At the nose of a wheeled robot a curved steel strap, 2 mm thick with a 110 mm inner radius, hangs from the chassis plate by two of these brackets, 600 a year, near wet floors. Seen from the centre of the strap's curve, they stand 55 degrees to either side of straight ahead. Taking as datum the top of the chassis plate on the strap's inner face (mm), the strap has 4.5 mm holes 8 and 38 down, and the plate has M4 threads 24.4 and 44.4 inboard and ends about 10 inboard. When the robot pitches forward, a skid on the strap pushes each bracket up with 375 N from a point 34 further forward, which also twists it. Below the plate, a castor sweeps a 33 mm radius about a point 37 inboard and 26 to one side.

The rare forward pitch sizes this piece, not the strap's weight. An angle of 5 mm S420MC steel, laser-cut, bent, drilled and tapped in the leg, and powder-coated, lies on the plate and hangs its leg inside the strap.

The foot's weakest place is the 4.5 mm hole nearest the edge. The skid's point lies 34 x cos 55° = 19.5 mm further outboard than the strap, so the lever is 24.4 + 19.5 = 44 mm. 375 N x 44 mm is 16,500 N mm; divided by 13.5 x 5² / 6 = 56 mm3, that is 293 MPa. The twist, 375 N x 34 x sin 55° = 10,400 N mm, adds about 120 MPa of shear. I estimate about 360 MPa in all against a yield of 235 for S235 steel: in that steel, the foot would bend for good. So the bracket is made of S420MC, which yields at 420 MPa, about a sixth above the estimate, and takes the same 5 mm bend radius. A load test must still confirm it.

A wider foot, which lies above the castor, would relieve the hole, but the bend, as narrow as the leg, would still see about 210 MPa. That is only just under the yield of S235, and the stronger steel needs no new shape. The leg can't be wider, as the castor sweeps past: at 18 wide, the leg's inner corner clears it by about 3 mm. The same width lets the flat leg sit inside the curved strap with its outer face at 109.6 mm radius, so that its two edges meet the curve.

The leg is tapped M4, since no nut could be held behind it next to the castor. Its holes are drilled after bending, as the upper one's centre is only 3 mm from the bend, which would pull it out of round. It ends 45 below the plate's top, 7 past the lower screw.

CAD program (CadQuery, mm):

```python
"""Strap bracket. The origin lies on the plate's top at the leg's outer face, 0.4 inboard of the strap's inner face; x points outboard and z up."""

import cadquery as cq

DECK_Z = 64
DECK_T = 8
DECK_TOP = DECK_Z + DECK_T
STRAP_SCREW_Z = (34, 64)
EAR_W = 18
EAR_T = 5  # S420MC: in S235 the foot would bend for good in a forward pitch
EAR_HOLES = (24, 44)

radius = EAR_T  # inside the bend
outer = radius + EAR_T
holes = [z - DECK_TOP for z in STRAP_SCREW_Z]
foot_end = -max(EAR_HOLES) - 7
leg_end = min(holes) - 7

# Its foot lies on the chassis plate, and its leg hangs inside the strap.
result = (
    cq.Workplane("XZ")
    .moveTo(foot_end, EAR_T)
    .lineTo(-outer, EAR_T)
    .tangentArcPoint((outer, -outer))
    .lineTo(0, leg_end)
    .lineTo(-EAR_T, leg_end)
    .lineTo(-EAR_T, -radius)
    .tangentArcPoint((-radius, radius))
    .lineTo(foot_end, 0)
    .close()
    .extrude(EAR_W / 2, both=True)
    .edges("(|Z and <X) or (|X and <Z)")
    .fillet(3)
    .faces(">Z")
    .workplane(origin=(0, 0, 0))
    .pushPoints([(-x, 0) for x in EAR_HOLES])
    .hole(4.5)
    .faces(">X")
    .workplane(origin=(0, 0, 0))
    .pushPoints([(0, z) for z in holes])
    .hole(4)
)
```
